- Closes the free end of a robot's beam, which hangs at about head height where people pass.
- Datum: the beam's end face, midway across, level with the seats on its top.
- The end is 200 mm wide and reaches from 197 mm below the datum to 26 mm above it. All of it must be hidden.
- Two M8 screw channels open in the end face, 77 mm to either side and 47 mm below the datum.
- The cap may stand out up to 150 mm.
- It carries no load but must take knocks, and nobody should meet a sharp lower corner.
- 150 a year.

The lower corner decides the shape. It is swept round at 100 mm radius, so a head meets a curve, and that radius sets most of the 113 mm depth.

At the rim the cap measures 252 x 216 mm, which covers the beam's end with a margin all round. At 150 a year, a shell this size suits thermoforming over a plug: one simple tool and no injection mould. The process asks for draft and soft edges, so the walls lean 3° and the flanks' edges are rounded at 12 mm.

ABS 3 mm thick takes knocks without denting. The sheet must start thicker, though: the cap has about 2.5 times the area of its opening, so a 3 mm sheet would thin to well under 2 mm on average. Order the cap by its formed wall, with at least 3 mm at the swept corner. Two 10.5 mm holes in the front face line up with the beam's channels. A hexagon spacer M8 x 110, 13 mm across flats, is screwed into each channel and stands behind the face. The holes leave room for steel sleeves round the M8 screws, 0.1 mm longer than the face is thick, so the clamping force goes from the screw's head to the spacer and bypasses the plastic. The front face meets the plug first and stays thicker than the swept corner, so spot-face it from outside at each hole, 16 mm across, to leave the 3 mm that the sleeves are made for.

The model, in CadQuery:

```python
"""End cap. Its origin lies on the beam's end face, midway across and 77 mm below the brief's datum; z points out from the beam, and y up."""

import math
import cadquery as cq

BEAM_PORTS = [(y, z) for z in (-47, -175) for y in (-77, 77)]
CAP_H, CAP_W, CAP_DEPTH, CAP_SWEEP, CAP_DROP, CAP_RIM = 252, 216, 113, 100, 77, 1
SHELL_WALL, DRAFT = 3, 3
FAR_PORTS = [(-y, z + CAP_DROP) for y, z in BEAM_PORTS[:2]]


def drafted(v, z):
    """A point of a cover's profile on the drafted wall that stands at v where z is 0."""
    return v - math.copysign(z * math.tan(math.radians(DRAFT)), v), z


def cap_hull(inset=0):
    """The body of a thermoformed cover: a profile in y and z between two drafted flanks, with rounded edges. With an inset, the room inside it."""
    lean, half = math.tan(math.radians(DRAFT)), CAP_W / 2 - inset
    side = cq.Workplane("YZ").polyline([
        drafted(-CAP_H / 2, -10),
        drafted(CAP_H / 2, -10),
        drafted(CAP_H / 2, CAP_DEPTH),
        drafted(-CAP_H / 2, CAP_DEPTH),
    ]).close()
    if inset:
        side = side.offset2D(-inset)
    body = side.extrude(CAP_W, both=True)
    body = body.edges("|X").edges(">Z").edges(">Y").fillet(16 - inset)
    body = body.edges("|X").edges(">Z").edges("<Y").fillet(CAP_SWEEP - inset)

    flanks = (
        cq.Workplane("XZ")
        .polyline([(-half - 40 * lean, -40), (half + 40 * lean, -40), (half - 400 * lean, 400), (400 * lean - half, 400)])
        .close()
        .extrude(1000, both=True)
    )
    return body.intersect(flanks).faces("<X or >X").edges("not <Z").fillet(12 - inset)


above_rim = (
    cq.Workplane("XY", origin=(0, 0, CAP_RIM))
    .rect(2 * CAP_W, 2 * CAP_H)
    .extrude(CAP_DEPTH)
)
ports = (
    cq.Workplane("XY", origin=(0, 0, CAP_DEPTH - SHELL_WALL))
    .pushPoints(FAR_PORTS)
    .circle(10.5 / 2)
    .extrude(SHELL_WALL)
)

result = cap_hull().cut(cap_hull(SHELL_WALL)).intersect(above_rim).cut(ports)
```
